This piece ties a slide to one run of a toothed belt that pulls with up to 175 N, and 600 are needed a year. Measured from the line midway between the two runs and from the plate below them, the 15 mm belt lies 2 to 17 mm up, with its toothed face 11.08 mm out and its back at 12.3 mm; a bought toothed plate, 40 by 15 by 5.5 mm, lies in its teeth, and has two 4.1 mm pits in its back, 4 mm either side of the middle at half the belt's width. The slide's underside is 20 mm up, with holes for M4 screws on the midway line at ±15 mm; a sensor flag with two M3 holes at ±9.5 mm, 10.5 mm up, needs a face 3.5 mm beyond that line, towards the other run, and the room ends 20 mm out on the belt's side. Along the belt, with the slide hard against its crushed buffers, it ends 21.5 mm from the clamp's middle towards the home sensor and 31 mm the other way.

The teeth should carry the pull, so the clamp only has to keep belt and toothed plate together. I mill a channel 7.02 mm wide: 1.22 mm of belt, 5.5 mm of plate, and 0.3 mm so that both slide in from below. Two M4 set screws in the pits then close the gap.

The block is 6061, 40 mm long like the toothed plate. Its outer wall is 5 mm and ends 17.3 mm out, inside the room. The roof over the channel is only 2.8 mm, because the belt's edge is so close to the slide.

That roof is the weakest place. Set screws have no head to rub, so at a friction of 0.15 a torque of 0.4 N m would make the two press with about 1,470 N and bend it to roughly 270 MPa, past the 240 MPa at which 6061-T6 may yield. They therefore take 0.25 N m, which gives about 920 N and 170 MPa, and the torque must not go higher. The inner wall is 8.8 mm thick and takes the threads for the slide, the set screws and the flag, with 2 mm between neighbouring holes.

The part in CadQuery (millimetres):

```python
"""Belt clamp."""

import cadquery as cq


def both(size):
    return (-size, size)


PULLEY_D = 22.16
BELT_BACK = 1.22
BELT_W = 15
BELT_Z = 2
CLAMP_L, CLAMP_WALL, CLAMP_BASE, GRIP_T = 40, 5, 2.8, 5.5
GRIP_PLAY = 0.3  # behind the grip, which slides in with the belt before its set screws close it
CLAMP_IN = -3.5
CLAMP_SCREWS = both(15)
GRIP_SCREWS = both(4)
FLAG_SCREWS = both(9.5)
CLAMP_TOP = BELT_Z + BELT_W + 3
FLAG_Z = 10.5

GRIP_Y = PULLEY_D / 2 - GRIP_T
CHANNEL_Y = GRIP_Y - GRIP_PLAY
CLAMP_OUT = PULLEY_D / 2 + BELT_BACK + CLAMP_WALL

low = BELT_Z - 0.5

# A channel in which two set screws press the toothed grip on the belt.
channel = cq.Workplane("XY", origin=(0, CHANNEL_Y, 0)).box(
    2 * CLAMP_L,
    CLAMP_OUT - CLAMP_WALL - CHANNEL_Y,
    CLAMP_TOP - CLAMP_BASE,
    centered=(True, False, False),
)

top = cq.Workplane("XY", origin=(0, 0, CLAMP_TOP))
inner = cq.Workplane("XZ", origin=(0, CLAMP_IN, 0))

clamp = (
    cq.Workplane("XY", origin=(0, CLAMP_IN, low))
    .box(CLAMP_L, CLAMP_OUT - CLAMP_IN, CLAMP_TOP - low, centered=(True, False, False))
    .cut(channel)
    .copyWorkplane(inner)
    .pushPoints([(x, BELT_Z + BELT_W / 2) for x in GRIP_SCREWS])
    .hole(4, CHANNEL_Y - CLAMP_IN)
    .copyWorkplane(top)
    .pushPoints([(x, 0) for x in CLAMP_SCREWS])
    .hole(4, CLAMP_TOP - low)
    .copyWorkplane(inner)
    .pushPoints([(x, FLAG_Z) for x in FLAG_SCREWS])
    .hole(3, CHANNEL_Y - CLAMP_IN)
)

result = clamp
```
